Please close the underside of the wiring hood at the rear of a baking pan's lid. Datum: pan axis and worktop, lid shut, x rearward.

The hood has a recess from z 95 up to z 98, 113.8 mm wide, ending at the rear wall, x 235. In front stands a curved wall, radius 196 to 198.5, with a 10 mm wire notch at y 14 that is open below. The recess runs on under this wall, which ends at z 98 there. Hinge ears, 17 × 5.5 mm, pass down at x 220, y ±57.65. Bosses with 2.9 mm cored holes end at z 98, at (222, ±42).

A wire coil comes up at (206, −42) in a grommet for a 10 mm hole in a 3 mm panel. Below the front edge lies a hot plate's rim, 190 °C, radius 199, top at z 94. Behind the wall the plate rises again from radius 194 inward. Drips must not reach the wires when the lid is raised. 100,000 a year.

The front edge matters most. It is an arc of radius 195.7 that runs under the whole curved wall, closes the wire notch and ends behind the hot rim. Drips from the raised lid therefore fall outside the cover. It clears the rim by 1 mm and the plate's rise by 1.7 mm.

So near 190 °C metal, and beside mains leads, phenolic is the safe choice. The cover is a flat 3 mm compression moulding that fills the recess, with 0.3 mm of play at the sides and rear.

Notches in the two sides, 18 mm long and 2.2 mm deep, clear the hinge ears. Two 4 mm holes take 3.5 mm tapping screws, and a 10 mm hole takes the grommet. Every opening lies along the mould's pull, and the outer corners are rounded by 1 mm.

The model, in CadQuery:

```python
"""Hood cover. Closes the hood and the wire notch; its front edge runs in behind the upper plate's rim, so that drips stay outside"""

import math

import cadquery as cq

WALL = 3
PLAY = 0.3
LID_Z = 95
HOOD_X1 = 238
RIB_R = 196
RIB_T = 2.5
HOOD_SCREWS = [(222, 42), (222, -42)]
GUARD_AT = (206, -42)
BUSH_D = 10
PIN_X = 220
TOWER_Y = 67
TOWER_T = 12
EAR_W = 17
EAR_T = 5.5
SIDE_PLAY = 0.6
EAR_Y = TOWER_T / 2 + SIDE_PLAY + EAR_T / 2
COVER_Y = TOWER_Y - EAR_Y - RIB_T / 2 + 0.5  # half the width of the hood's recess

x1 = HOOD_X1 - WALL - PLAY
y1 = COVER_Y - PLAY
front_r = RIB_R - PLAY
x0 = math.sqrt(front_r**2 - y1**2)

cover = (
    cq.Workplane("XY", origin=(0, 0, LID_Z))
    .moveTo(x0, -y1)
    .lineTo(x1, -y1)
    .lineTo(x1, y1)
    .lineTo(x0, y1)
    .threePointArc((front_r, 0), (x0, -y1))
    .close()
    .extrude(WALL)
    .edges("|Z")
    .fillet(1)
)

ears = (
    cq.Workplane("XY", origin=(0, 0, LID_Z))
    .pushPoints([(PIN_X, TOWER_Y - EAR_Y), (PIN_X, EAR_Y - TOWER_Y)])
    .rect(EAR_W + 1, EAR_T + 1)
    .extrude(WALL)
    .edges("|Z")
    .fillet(0.5)
)
cover = cover.cut(ears)

cover = (
    cover.faces(">Z")
    .workplane(origin=(0, 0, 0))
    .pushPoints(HOOD_SCREWS)
    .hole(4)
    .faces(">Z")
    .workplane(origin=(0, 0, 0))
    .pushPoints([GUARD_AT])
    .hole(BUSH_D)
)

result = cover
```
